- Fills the hollow beside a terminal bar that lies on the outside of a foil coil. One on each side of the bar; 3,600 a year.
- Datum: coil axis; front is -y.
- The bar is 32 x 6 mm, upright, between y = -79.1 and -85.1.
- Behind it is the coil's last turn, 140 mm high. From the bar it slants back and rounds into the coil's sides at x = ±45.5.
- Glass tape will be wound taut over all of this. It needs a smooth outward curve; varnish fills thin gaps later.
- A short circuit pushes the bar's palm sideways with 120 N, 38 mm in front of the bar's middle. The weld between bar and foil must not take that twist.
- Class F heat.

The hollow is bounded by foil that varies from coil to coil, so the filler is laid on in place: filled class F epoxy, which bonds to bar and foil. It is struck to shape with a template and sets hard before the tape is wound. Taut tape would press soft filler up to 7 mm flatter, straight from the bar's front corner to the coil.

It starts against the bar's edge at x = 16, flush with the bar's front. It stays flat for 2.6 mm, turns back on a 17 mm radius, runs straight for 12 mm and then into a 40 mm curve toward the coil's side. The tape thus crosses no hollow.

It stops at y = -59, where it is still about 2 mm thick. A feathered edge would crack, so the thin gap beyond is left to the varnish.

It is 140 mm high, like the foil, and holds the bar's edge over 6 x 140 = 840 mm². The twist is 120 N x 38 mm = 4.6 Nm. Across the 32 mm bar that is 142 N at each edge, or 0.17 MPa in the bond.

The part in CadQuery (millimetres):

```python
"""Bar bedding. Fills the room under the wrap beside the outer bar, so that the bar can't twist or load its weld."""

import cadquery as cq

LEG_W = 50
STACK = 80
TIE_T = 2.66
TIE_Y = STACK / 2 + TIE_T   # outer face of a tie plate
BAR_W, BAR_T = 32, 6
WEDGE_L = 150
WEDGE_TIP = 1
WEDGE_TAPER = 0.02
WEDGE_RISE = 30             # one wedge stands on the foot; the other is driven tight with this much travel to spare
WEDGE_BUTT = WEDGE_TIP + WEDGE_L * WEDGE_TAPER
WEDGE_ROOM = WEDGE_TIP + WEDGE_BUTT - WEDGE_RISE * WEDGE_TAPER
FORMER_W = LEG_W + 1
FORMER_R = 2.5
FORMER_T = 2
PAD_T = 13
TURNS, FOIL_H, FOIL_T, FOILS = 5, 140, 1, 2                 # two foils in hand, 2.4 A/mm2
FILM_T = 0.2                # class F aramid and polyester laminate between the turns
DUCT_W = 7                  # air all round the former; it also keeps the foil out of the gaps' stray flux
EYE_NOSE, EYE_NOSE_R, EYE_SHOULDER = 17.5, 2, 50
NOSE, NOSE_R = 28, 17               # half width of the wrap's front, to its unrounded corners
SHOULDER, SHOULDER_R = 57, 40       # where its sides turn in toward the nose
BEDDING_Y = 59              # the outer bar's bedding reaches back to here
BUILD = TURNS * (FOILS * FOIL_T + FILM_T)
EYE_X, EYE_Y, EYE_R = (size + FORMER_T + DUCT_W for size in (FORMER_W / 2, TIE_Y, FORMER_R))
PAD_Y = TIE_Y + WEDGE_ROOM + FORMER_T + PAD_T / 2
START_Y = PAD_Y + PAD_T / 2 + BAR_T     # the foil starts on the inner bar and ends on the outer one
FINISH_Y = START_Y + BUILD


def rounded_outline(back, shoulder, nose):
    """A coil's plan, from the three corners of its right half, each as x, y and radius."""
    corners = [back, shoulder, nose]
    corners = [(-x, y, r) for x, y, r in corners] + corners[::-1]
    outline = cq.Wire.makePolygon([cq.Vector(x, y, 0) for x, y, _ in corners], close=True)
    plan = cq.Face.makeFromWires(outline)
    for x, y, r in corners:
        corner = cq.selectors.NearestToPointSelector((x, y, 0)).filter(plan.Vertices())
        plan = plan.fillet2D(r, corner)
    return cq.Workplane("XY").add(plan.outerWire()).toPending()


def coil_eye(nose_y):
    """The first turn's way round the duct bars and the inner bar."""
    return rounded_outline((EYE_X, EYE_Y, EYE_R), (EYE_X, -EYE_SHOULDER, EYE_R), (EYE_NOSE, -nose_y, EYE_NOSE_R))


def coil_outside():
    """The last turn's way."""
    return coil_eye(START_Y).offset2D(BUILD)


def wrap_inside():
    """The tape's way round the last turn, the outer bar and its bedding."""
    x = EYE_X + BUILD
    return rounded_outline((x, EYE_Y + BUILD, EYE_R + BUILD), (x, -SHOULDER, SHOULDER_R), (NOSE, -FINISH_Y - BAR_T, NOSE_R))


# the corner beside the outer bar and in front of BEDDING_Y
room = (
    cq.Workplane("XY", origin=(BAR_W / 2, -BEDDING_Y - 100, 0))
    .box(100, 100, FOIL_H, centered=(False, False, False))
)
bedding = (
    wrap_inside().extrude(FOIL_H)
    .intersect(room)
    .cut(coil_outside().extrude(FOIL_H))
    .translate((0, 0, -FOIL_H / 2))
)

result = bedding
```
